The handle of a hand valve latches into this piece at shut and at open, a quarter turn apart. Datum: the stem's axis, on top of the neck that carries it (37 × 30 mm).

- Latch tooth: 10.35 wide, 21.4 to 24.3 from the axis. Latched, its underside lies 1.6 to 2.2 above the datum; lifted, 4.5. It points right when shut and backward when open. Leaning on the handle must never press it onto metal below.
- Hub: turns overhead, underside at 4.5. Apart from the stem, only the stop pin may stand up into it.
- Stem: 11.9.
- Two M5 countersunk screws at ±13, left and right.
- Two 5 mm pins: the stop pin at (−8.84, −8.84), right through, and a dowel at (8.84, 8.84).

A shove on the handle puts 940 N on the tooth's side. The tooth also slides over the top at every swing. 400 a year.

Sliding and a 940 N shove call for something harder than 304. I use tempered 420 sheet, 4 mm thick, laser cut and countersunk. Both notches and the pin holes are then cut in one set-up, because their angles set how the latch meets the stop.

The thickness leaves 0.5 mm under the hub. The tooth sits 1.8 to 2.4 mm deep and lifts 0.5 mm clear. On its side about 5.2 mm² bear, so 940 N gives 180 MPa against a yield of 650 MPa.

The notches are 11.2 mm wide, 0.85 mm more than the tooth, so it drops in without aim. They run right through and out at the 24.5 mm edge, so the tooth has nothing beneath it. Their top edges are chamfered 0.3 mm.

The stop pin's hole is snug at 5.05 mm. The dowel's is 5.1 mm, so a small pitch error does not jam the plate. The countersinks take the screw heads below the hub.

CAD program (OpenSCAD, mm):

```openscad
// Notch plate.

$fn = 96;

STEM_HOLE = 12.4;
M5_CLEAR = 5.5;
EDGE = 0.3;
NECK_PITCH = 26;
PLATE_SINK_D = 11.4;
PLATE_LEFT = 22.5;
PLATE_W = 35;
PLATE_T = 4;
PLATE_R = 24.5;
PLATE_CORNER = 3.5;
TRAVEL = 90;
NOTCH_W = 11.2;
NOTCH_ROOT = 19.4;
NOTCH_R = 1.1;
PIN_SNUG = 5.05;
PIN_CLEAR = 5.1;
STOP_R = 12.5;
STOP_ANGLE = 225;
STOP_PLACE = [STOP_R * cos(STOP_ANGLE), STOP_R * sin(STOP_ANGLE)];
DOWEL_PLACE = -STOP_PLACE;

eps = 0.01;

module outline() {
    intersection() {
        union() {
            polygon([
                [0, -PLATE_W / 2],
                [0, PLATE_W / 2],
                [-PLATE_LEFT + PLATE_CORNER, PLATE_W / 2],
                [-PLATE_LEFT, PLATE_W / 2 - PLATE_CORNER],
                [-PLATE_LEFT, -PLATE_W / 2 + PLATE_CORNER],
                [-PLATE_LEFT + PLATE_CORNER, -PLATE_W / 2]
            ]);
            circle(r = PLATE_R, $fn = 192);
        }
        translate([-PLATE_LEFT, -PLATE_W / 2])
            square(2 * PLATE_R);
    }
}

// Rounded block with corner radius r1 at the bottom and r2 at the top
module notch_block(h, r1, r2) {
    hull()
        for (x = [NOTCH_ROOT + NOTCH_R, NOTCH_ROOT + PLATE_R - NOTCH_R],
             y = [-1, 1] * (NOTCH_W / 2 - NOTCH_R))
            translate([x, y, 0])
                cylinder(h = h, r1 = r1, r2 = r2);
}

module notch() {
    translate([0, 0, -eps])
        notch_block(PLATE_T + 2 * eps, NOTCH_R, NOTCH_R);
    // chamfered top edge
    translate([0, 0, PLATE_T - EDGE])
        notch_block(EDGE + eps, NOTCH_R, NOTCH_R + EDGE + eps);
}

module hole(d) {
    translate([0, 0, -eps])
        cylinder(h = PLATE_T + 2 * eps, d = d);
}

module countersunk_hole(d, sink_d) {
    sink = (sink_d - d) / 2;
    hole(d);
    translate([0, 0, PLATE_T - sink])
        cylinder(h = sink + eps, r1 = d / 2, r2 = sink_d / 2 + eps);
}

difference() {
    linear_extrude(PLATE_T)
        outline();
    for (a = [0, TRAVEL])
        rotate([0, 0, a])
            notch();
    hole(STEM_HOLE);
    translate(STOP_PLACE)
        hole(PIN_SNUG);
    translate(DOWEL_PLACE)
        hole(PIN_CLEAR);
    for (x = [-NECK_PITCH / 2, NECK_PITCH / 2])
        translate([x, 0, 0])
            countersunk_hole(M5_CLEAR, PLATE_SINK_D);
}
```
